- **Job:** spread the pressure of two screw heads on the mounting plate of a milling machine's electrical cabinet. The same screws hold the cabinet to the machine.
- **Plate:** galvanised sheet, 3 mm thick, with two 11 mm holes side by side, 36 mm apart.
- **Screws:** two M10 x 30 cap screws with heads 16 mm across. Below this part they pass 13 mm of plate, spacer and cabinet wall, then enter a tapped steel bar 15 mm thick.
- **Room, from the midpoint between the holes:** 18 mm to the plate's edge, square to the line of the holes, 21 mm the opposite way to a wiring duct, and 55 mm outward along the line of the holes.
- **Load:** the screws' clamping force. Plate and units weigh about 48 kg, so 48 x 9.81 / 4 = 118 N hangs at each of four such places. Nothing moves.
- **Surroundings:** workshop air, drawn in through filter mats.
- **Quantity:** 1,600 a year.

The screw heads must not bear directly on thin sheet, so each pair gets one steel pad, 64 x 28 x 3 mm. One pad for two screws halves the number of loose pieces, and it can't turn as they are tightened.

A 16 mm head over an 11 mm hole bears on only 106 mm². If the force spreads at about 45 degrees through 3 mm, it reaches the sheet over a 22 mm ring, or 285 mm². That cuts the pressure to a little over a third. The 3 mm also leaves 30 - 13 - 3 = 14 mm of screw in the 15 mm bar, which is 1.4 diameters.

The holes are 11 mm, 36 mm apart, like those in the plate. Each centre lies 14 mm from the sides and the nearer end, so the 22 mm ring stays on the pad. The 28 mm width stops 4 mm short of the plate's edge and 7 mm short of the duct.

It is laser-cut from S235 plate, as a flat outline needs no tooling. It is then tumbled, and zinc plated against rust in workshop air. The corners have a 6 mm radius.

CAD program (build123d, mm):

```python
"""Plate washer."""

from build123d import *

UP = (0, 0, 1)
RIGHT = (1, 0, 0)
BACK = (0, 1, 0)
CUT = Mode.SUBTRACT
SIDES = (-1, 1)
AXES = {"X": RIGHT, "Y": BACK, "Z": UP}
ON = (Align.CENTER, Align.CENTER, Align.MIN)


def about(half, middle=0):
    return middle - half, middle + half


def size(span):
    return span[1] - span[0]


def facing(point, way, x_way=None):
    """A place whose z points that way."""
    return Location(Plane(point, x_dir=x_way, z_dir=way))


def outline(axis, at, points):
    """Points of a plane across that axis: (y, z) for X, (x, z) for Y, (x, y) for Z."""
    return [{"X": (at, u, v), "Y": (u, at, v), "Z": (u, v, at)}[axis] for u, v, *_ in points]


def corners(us, vs, r=0):
    return [(us[0], vs[0], r), (us[1], vs[0], r), (us[1], vs[1], r), (us[0], vs[1], r)]


def sketched(axis, at, points):
    """An outline across an axis; a point's third number rounds that corner."""
    spots = outline(axis, at, points)
    face = Face(Wire.make_polygon(spots))
    for spot, (_, _, *r) in zip(spots, points):
        if r and r[0]:
            face = face.fillet_2d(r[0], [face.vertices().sort_by_distance(spot)[0]])
    return face


def rims_rounded(solid, axis, levels, r):
    ends = [face for face in solid.faces().filter_by(Axis((0, 0, 0), AXES[axis])) if any(abs(face.center().dot(Vector(AXES[axis])) - level) < 0.01 for level in levels)]
    return solid.fillet(r, [edge for face in ends for edge in face.edges()]) if r else solid


def prism(axis, span, points, mode=Mode.ADD, r=0):
    """An outline extruded along an axis, with the rims of both ends rounded by r."""
    add(rims_rounded(Solid.extrude(sketched(axis, span[0], points), Vector(AXES[axis]) * size(span)), axis, span, r), mode=mode)


def rounds(axis, span, d, centres=((0, 0),), mode=Mode.ADD):
    """Bosses or bores along an axis."""
    with Locations(*[facing(p, AXES[axis]) for p in outline(axis, min(span), centres)]):
        Cylinder(d / 2, abs(size(span)), align=ON, mode=mode)


CLEARANCE = {3: 3.4, 4: 4.5, 5: 5.5, 6: 6.6, 8: 9, 10: 11, 12: 13.5}
thick = 3

with BuildPart() as pad:
    prism("Y", (0, thick), corners(about(32), about(14), 6))
    rounds("Y", (0, thick), CLEARANCE[10], [(s * 18, 0) for s in SIDES], CUT)

result = pad.part
```
